- Door over a chamber with high voltage and UV; 200 a year. Opened in gloves, under 20 N.
- Datum: x forward of the cabinet's front, y right of middle, z above the plinth, mm.
- Cover above, to be continued: lower edge z 224, front x 74 at y ±140, bowed to 96.
- Hinges, 0.3 N m each: pins x 4, y -143, z 36 and 186; knuckles 8 x 40. Leaves meet the door at x 8, M3 at y -129, 15 above and below centre.
- Strike for a 12 N magnet: M3 at x 25.7, y 127.5, z 160.5 and 193.5.
- Interlock bolt M4: y 127.4, z 122. It presses a switch 1.75.
- Trim panel on the bow: 172 wide, z 94 to 221; screws y ±60, z 112 and 202.
- Pull: back x 74, y 116.5 to 138, z 138.5 to 220.5; M3 at y 121.5, z 150.5 and 208.5. Its lip gives fingertips 7; they need 16.
- Chamber parts reach x 64.5 at the bottom, 50 at the top.

A bowed shell at 200 a year does not repay an injection mould. The door is polyurethane, vacuum-cast in a soft tool with loose cores and painted. Most walls are 4 mm.

It is 280 x 218 mm, with 3 mm free above and below. The top and bottom walls begin only at x 69, so the chamber's parts can reach in behind them.

Threads in polyurethane would wear, so brass inserts are cast in for hinges, strike and interlock bolt. Each stands in a rib that runs to the front wall.

The bolt sits 270 mm from the hinge. The switch is free once the door's edge has moved 1.75 x 283/270 = 1.8 mm, long before a finger fits in.

At the pull the door is 15 mm thick, hollowed 9 mm behind the lip. With the pull's own 7 mm that gives fingertips 16.

The trim panel has 0.6 mm of room in the ledge, for the scatter of two castings. Magnet and hinges together ask for under 14 N at the pull.

The model, in build123d:

```python
"""Door. x and y are the brief's; z here is 178 more than the brief's, whose zero is the plinth's top."""

import math
from build123d import *

X, Y, Z = Vector(1, 0, 0), Vector(0, 1, 0), Vector(0, 0, 1)
BOTH = (-1, 1)
CUT = Mode.SUBTRACT
UP = (Align.CENTER, Align.CENTER, Align.MIN)
CLEAR = {2.5: 2.7, 3: 3.4, 4: 4.5}
HALF = 140
SHEET = 1.5
FLANGE_Y = 129
RIM_X = 64.5
WALL, COVER_BACK, COVER_SIDE, BOW = 4, 1, 74, 22
BOW_R = (HALF**2 + BOW**2) / (2 * BOW)
DOOR_Z = 181
DOOR_TOP = 399
LEDGE_Z = 312
LEDGE = 8
PANEL_HALF = 86
PANEL_Z = 272
PANEL_PLAY = 0.6  # round the door's panel, for the scatter of two castings and their paint
PANEL_SCREWS = [(s * 60, z) for s in BOTH for z in (290, 380)]
BOSS_BEHIND = 6
PULL_Y = 116.5
PULL_Z = 357.5
PULL_H = 82
PULL_SCREWS = [(5, s * 29) for s in BOTH]
PULL_FOOT, PULL_RECESS, PULL_PAD = 10, 9, 15  # the door is hollowed behind the lip, so that a fingertip has 16
HINGE_ZS = (214, 364)
HINGE_L = 40
KNUCKLE = 8
HINGE_HOLES = (-15, 0, 15)
CATCH_X, CATCH_Y, CATCH_Z = 24.5, 120.5, 355
STRIKE_HOLES = 33
STRIKE_T = 1.2
SWITCH = Vector(-26, 132.5, 306.3)
FINGER = Vector(5, SWITCH.Y - 5.15, SWITCH.Z - 6.3)  # a bolt in the door, set and locked so that it presses the switch


def at(point, way=Z, across=None):
    """A place whose z points along way."""
    return Location(Plane(Vector(point), x_dir=across or (Y if abs(way.X) > 0.9 else X), z_dir=way))


def bow_x(y, proud=0):
    """The covers' bowed face at y."""
    return COVER_SIDE + BOW - BOW_R + math.sqrt((BOW_R + proud) ** 2 - y**2)


def block(x0, x1, y0, y1, z0, z1, mode=Mode.ADD):
    with Locations(((x0 + x1) / 2, (y0 + y1) / 2, (z0 + z1) / 2)):
        Box(abs(x1 - x0), abs(y1 - y0), abs(z1 - z0), mode=mode)


def rods(points, way, d, length, mode=Mode.ADD):
    with Locations(*[at(p, way) for p in points]):
        Cylinder(d / 2, length, align=UP, mode=mode)


def holes(points, way, d, depth):
    rods(points, way, d, depth, CUT)


def bowed(proud, half, z0, z1, corner=0, back=COVER_BACK):
    """A prism with the covers' bowed face."""
    with BuildPart() as part:
        with BuildSketch(Plane.XY.offset(z0)) as plan:
            with BuildLine():
                Polyline((bow_x(half, proud), -half), (back, -half), (back, half), (bow_x(half, proud), half))
                ThreePointArc((bow_x(half, proud), half), (bow_x(0, proud), 0), (bow_x(half, proud), -half))
            make_face()
            if corner:
                fillet(plan.vertices().group_by(Axis.X)[-1], corner)
        extrude(amount=z1 - z0)
    return part.part


DOOR_INSERTS = [(KNUCKLE, -FLANGE_Y, z + dz) for z in HINGE_ZS for dz in HINGE_HOLES[::2]] + [(CATCH_X + STRIKE_T, CATCH_Y + 7, CATCH_Z + s * STRIKE_HOLES / 2) for s in BOTH]
INSERT = {3: (5, 9), 4: (6, 9)}  # outside, length


def boss_faces(screws):
    return [(round(bow_x(y) - BOSS_BEHIND, 1), y, z) for y, z in screws]


inner, beyond, pull_low = HALF - WALL, COVER_SIDE + 2 * BOW, PULL_Z - PULL_H / 2
with BuildPart() as hollow:
    add(bowed(-WALL, inner, DOOR_Z + WALL, DOOR_TOP - WALL, 2, 0))
    add(bowed(LEDGE - WALL, inner, DOOR_Z + WALL, PANEL_Z - WALL, 2, 0))
    block(0, RIM_X + 4.5, -inner, inner, DOOR_Z, DOOR_TOP)  # top and bottom are open behind a lip
    block(COVER_SIDE - PULL_PAD, beyond, PULL_Y - WALL, inner, pull_low - WALL, DOOR_TOP, CUT)
    for x, y, z in (*DOOR_INSERTS, FINGER):
        block(x, beyond, y - math.copysign(5, y), math.copysign(inner, y), z - 5, z + 5, CUT)
with BuildPart() as door:
    add(bowed(LEDGE, HALF, DOOR_Z, LEDGE_Z, 4, SHEET))
    block(0, beyond, -PANEL_HALF - PANEL_PLAY, PANEL_HALF + PANEL_PLAY, PANEL_Z - PANEL_PLAY, LEDGE_Z, CUT)
    add(bowed(0, HALF, DOOR_Z, DOOR_TOP, 4, SHEET))
    add(hollow.part, mode=CUT)
    block(COVER_SIDE, beyond, PULL_Y - 0.3, HALF, pull_low - 0.3, DOOR_TOP, CUT)
    block(COVER_SIDE - PULL_RECESS, beyond, PULL_Y + PULL_FOOT, HALF, pull_low + WALL, DOOR_TOP - WALL, CUT)
    holes([(COVER_SIDE, PULL_Y + y, PULL_Z + z) for y, z in PULL_SCREWS], -X, CLEAR[3], PULL_PAD)
    for z in HINGE_ZS:
        block(0, KNUCKLE + 1.5, -HALF, -inner, z - HINGE_L / 2 - 1, z + HINGE_L / 2 + 1, CUT)
    holes(DOOR_INSERTS, X, *INSERT[3])
    holes([FINGER], X, *INSERT[4])
    rods(boss_faces(PANEL_SCREWS), X, 9, BOSS_BEHIND - 1)
    holes(boss_faces(PANEL_SCREWS), X, CLEAR[3], 2 * BOSS_BEHIND)

result = door.part
```
